When a transfer carriage comes home to be measured, a magnet must draw it against a fixed screw and hold it there. This part is the carriage's side of that contact.

- Carriage: aluminium, with a 4 mm reamed hole, 7 mm deep, on the stop screw's axis. Its end face reaches only 4 mm below that axis.
- Fixed side: an M5 screw with a 3.8 mm flat tip, standing 0.1 mm out of a ring magnet 16 mm in diameter.
- The magnet must pull 50 N across that 0.1 mm.
- The motor may add 150 N of push.
- Room: 9 mm above and below the axis.
- The stopping place must not wear or shift over years of cycles, in air with coolant mist.
- 200 a year.

The part must attract a magnet, resist wear and not rust. Hardened 420 stainless does all three; common austenitic stainless would hardly be attracted.

The head is a disc, 16 mm in diameter and 3 mm thick. It covers the whole magnet and leaves 1 mm above and below. The screw's tip presses on about 11 mm², so 200 N gives 18 MPa, far below what hardened steel bears. The face is ground flat, because it sets both the stopping place and the magnet's gap.

A 3.92 mm spigot, 6 mm long, is bonded in the carriage's hole with 0.04 mm of adhesive all round. It centres the disc, which overhangs the carriage's lower edge. The working forces push the disc on to the carriage or pull it lightly, so the bond is enough.

It is turned from bar, spigot first, then hardened and ground.

The model, in FreeCAD:

```python
"""Dock anvil."""

import FreeCAD as App
import Part
from FreeCAD import Vector

LEAD_IN = 0.3
ANVIL = (16, 3)
ANVIL_SPIGOT = (4, 6)

ANVIL_R = ANVIL_SPIGOT[0] / 2 - 0.04  # bond line
DOCK_ANVIL = [
    (0, -ANVIL_SPIGOT[1]),
    (ANVIL_R - LEAD_IN, -ANVIL_SPIGOT[1]),
    (ANVIL_R, LEAD_IN - ANVIL_SPIGOT[1]),
    (ANVIL_R, 0),
    (ANVIL[0] / 2, 0),
    (ANVIL[0] / 2, ANVIL[1]),
    (0, ANVIL[1]),
]

points = [Vector(r, 0, z) for r, z in DOCK_ANVIL]
section = Part.Face(Part.makePolygon(points + points[:1]))

result = section.revolve(Vector(0, 0, 0), Vector(0, 0, 1), 360)
Part.show(result)
```
